Background: the cover closes the deck side of a laptop blower and is its second air inlet. It must go on without tools or screws.

Requirements, from the fan axis, with the housing's face at z = 0 and the cover below it:
- Housing outline: R41.75 about (-1.5, -6.5), sides at y = 35.25 and -48.25, end at x = 40.75. Past that end a lip of the back wall runs on to x = 45.75, between y = 33.5 and 35.25.
- The round side has notches at 110° (3.2 wide, 1.3 deep) and 213° (2.5 wide, 0.7 deep) and a scallop of R5.5, 1.2 deep, at 152.5°, all about its own centre.
- A post of the laptop stands at (18, 36.6) and needs room of R2.3. A tooling hole, 1 across, goes through at (-26.2, -30.4).
- Five barbs in recesses 0.6 deep, flush with the outline. Four end at z = 5.8: at x = 29 on the back side, and on the round side at 143°, 186.5° and 231.5° about its own centre. One ends at z = 3.5, at x = 35 on the front, under a pipe at z = 4.9.
- Conical pegs, 1.2 at the root, at (-41.1, 1.9) and (15, -47).
- The spinning hub, 28 across, comes within 0.1 of z = 0. Blades reach full height at radius 24, 0.7 above z = 0.
- At most 0.4 thick.
- 300,000 a year.

Thin, springy and cheap at this volume means stamped strip: stainless 304, half-hard, 0.3 thick, with the catches bent up from the same sheet.

The inlet is 45 across. It clears the hub and ends just inside the radius where the blades reach full height.

Each catch is 5 wide with a window that drops over its barb with 0.1 of play. To pass the barb it must spring out by its own thickness, 0.3. Slits at its sides free a short flat tongue that bends with it, which holds the stress near 400 MPa; the strip yields at about 750. The front catch has to be short to stay under the pipe. On the same 1.8 mm root it would see about 850 MPa, so its slits run 5 mm deep.

Two 1.4 holes take the pegs and locate the cover sideways.

The part in CadQuery (millimetres):

```python
"""Cover. Here z = 0 is its outer face; the housing's face, z = 0 in the requirements, lies at z = COVER_T."""

import cadquery as cq

SCROLL_X, SCROLL_Y, SCROLL_R, OUTLET_X = -1.5, -6.5, 41.75, 40.75
BACK_Y = SCROLL_Y + SCROLL_R
COVER_T = 0.3
WALL = 2
FRAME_PARTING = 5.8
LIP_L, LIP_GAP = 5, 0.25  # the back wall's lip: its length past the outlet, and how much thinner it is than the wall
COVER_INLET_R = 22.5
NOTCHES, SCALLOP = [(110, 3.2, 1.3), (213, 2.5, 0.7)], (152.5, 5.5, 1.2)  # angle, width or radius, depth
EAR_X = 18
EAR_Y = 36.6
EAR_R = 2.3
CATCH_W = 5
CATCH_BAR = 1.1
CATCH_WINDOW = (2.6, 2)
CATCH_SLIT = 0.6
CATCH_ROOT = 1.8
BARB_PLAY = 0.1
LOW_BARB, LOW_ROOT = 3.5, 5  # the front catch is short, under the pipe, and springs on a longer root
PEG_HOLE = 1.4
KEY_INSET = 1.25
TOOLING_AT, TOOLING_D = (-26.2, -30.4), 1
FIN_Y = BACK_Y - WALL


def on_rim(angle):
    """A place on the housing's round side, with x pointing outward."""
    return cq.Location((SCROLL_X, SCROLL_Y, 0), (0, 0, 1), angle) * cq.Location((SCROLL_R, 0, 0))


def on_side(x, way):
    """A place on the housing's back (1) or front (-1) side, with x pointing outward."""
    return cq.Location((x, SCROLL_Y + way * SCROLL_R, 0), (0, 0, 1), 90 * way)


TALL_CATCHES, LOW_CATCH = [on_side(29, 1), on_rim(143), on_rim(186.5), on_rim(231.5)], on_side(35, -1)
CATCHES = [*((place, FRAME_PARTING, CATCH_ROOT) for place in TALL_CATCHES), (LOW_CATCH, LOW_BARB, LOW_ROOT)]  # place, height of the barb, depth of the slits
PEGS = [(place * cq.Location((-KEY_INSET, 0, 0))).toTuple()[0] for place in (on_rim(168), on_side(15, -1))]


def notch(place, depth, width, radius):
    """A cutter for a round-cornered notch in the cover's edge."""
    cutter = cq.Workplane().box(2 * depth, width, 4 * COVER_T).edges("|Z").fillet(radius)
    return cutter.val().moved(place)


def catch(barb, root):
    """A catch with its root, bent up from the cover, with x pointing outward."""
    window_top = COVER_T + barb + BARB_PLAY
    window = cq.Workplane(origin=(0, 0, window_top - CATCH_WINDOW[1])).box(
        2, *CATCH_WINDOW, centered=(True, True, False)
    )
    return (
        cq.Workplane("XZ")
        .moveTo(-2 * COVER_T - root, 0)
        .lineTo(-2 * COVER_T, 0)
        .tangentArcPoint((2 * COVER_T, 2 * COVER_T))
        .lineTo(0, window_top + CATCH_BAR)
        .lineTo(-COVER_T, window_top + CATCH_BAR)
        .lineTo(-COVER_T, 2 * COVER_T)
        .tangentArcPoint((-COVER_T, -COVER_T))
        .lineTo(-2 * COVER_T - root, COVER_T)
        .close()
        .extrude(CATCH_W / 2, both=True)
        .cut(window)
    )


# The cover's flat part
cover = (
    cq.Workplane()
    .moveTo(SCROLL_X, BACK_Y)
    .threePointArc((SCROLL_X - SCROLL_R, SCROLL_Y), (SCROLL_X, SCROLL_Y - SCROLL_R))
    .lineTo(OUTLET_X, SCROLL_Y - SCROLL_R)
    .lineTo(OUTLET_X, FIN_Y + LIP_GAP)
    .lineTo(OUTLET_X + LIP_L, FIN_Y + LIP_GAP)
    .lineTo(OUTLET_X + LIP_L, BACK_Y)
    .close()
    .extrude(COVER_T)
    .edges("|Z")
    .filter(lambda e: e.Center().x > OUTLET_X - 0.1)
    .fillet(0.5)
)

for angle, width, depth in NOTCHES:
    cover = cover.cut(notch(on_rim(angle), depth, width, 0.5))

angle, radius, depth = SCALLOP
scallop_at = (on_rim(angle) * cq.Location((radius - depth, 0, 0))).toTuple()[0]
holes = (
    cq.Workplane()
    .circle(COVER_INLET_R)
    .pushPoints([scallop_at])
    .circle(radius)
    .pushPoints([(EAR_X, EAR_Y)])
    .circle(EAR_R)
    .pushPoints(PEGS)
    .circle(PEG_HOLE / 2)
    .pushPoints([TOOLING_AT])
    .circle(TOOLING_D / 2)
    .extrude(COVER_T)
)
cover = cover.cut(holes)

for place, barb, root in CATCHES:
    cover = cover.cut(notch(place, root, CATCH_W + 2 * CATCH_SLIT, 0.25))
    cover = cover.union(cq.Workplane(obj=catch(barb, root).val().moved(place)))

result = cover
```
